A front hub's outer bearing is held by an M20 × 1.5 lock nut on a fixed axle. Between nut and bearing goes a piece that passes the clamp force to the inner ring only.

The bearing is a 6205: its inner ring is 25 mm in the bore and 33.6 mm outside, and a rubber seal starts right there. The axle's 25 mm journal stops 2.5 mm short of the ring's outer face, and the M20 thread goes on from there. The nut measures 30 mm across flats, so 34.6 mm over its corners. Clamp force is up to 20 kN. The wheel turns; the nut, the axle and this piece don't. Splashes reach it. We need four a year.

The nut's corners reach 34.6 mm, past the 33.6 mm ring, so a bare nut could touch the seal. A standard M20 washer is wider still. Hence a turned one.

Its outside is 33 mm: 0.3 mm inside the ring's edge all round. The bore is 20.3 mm, close to the thread, so that it stays centred and that small margin holds. It is 3 mm thick, which lifts the nut clear of the seal.

On the ring it bears from about 27 to 32.4 mm, some 250 mm², so 20 kN gives 80 MPa. C45 takes that without dishing into the ring's bore. The edges are broken by 0.3 mm, and zinc plating deals with the splashes.

CAD program (FreeCAD, mm):

```python
"""Hub washer."""

import FreeCAD as App
import Part
from FreeCAD import Vector

B6205 = (25, 52, 15, 33.6)
WASHER_T = 3

STUB_THREAD = 20

bore = STUB_THREAD + 0.3
outside = B6205[3] - 0.6
edge = 0.3

piece = Part.makeCylinder(outside / 2, WASHER_T).cut(Part.makeCylinder(bore / 2, WASHER_T))
rims = [e for e in piece.Edges if isinstance(e.Curve, Part.Circle)]
piece = piece.makeChamfer(edge, rims)

result = piece
Part.show(result)
```
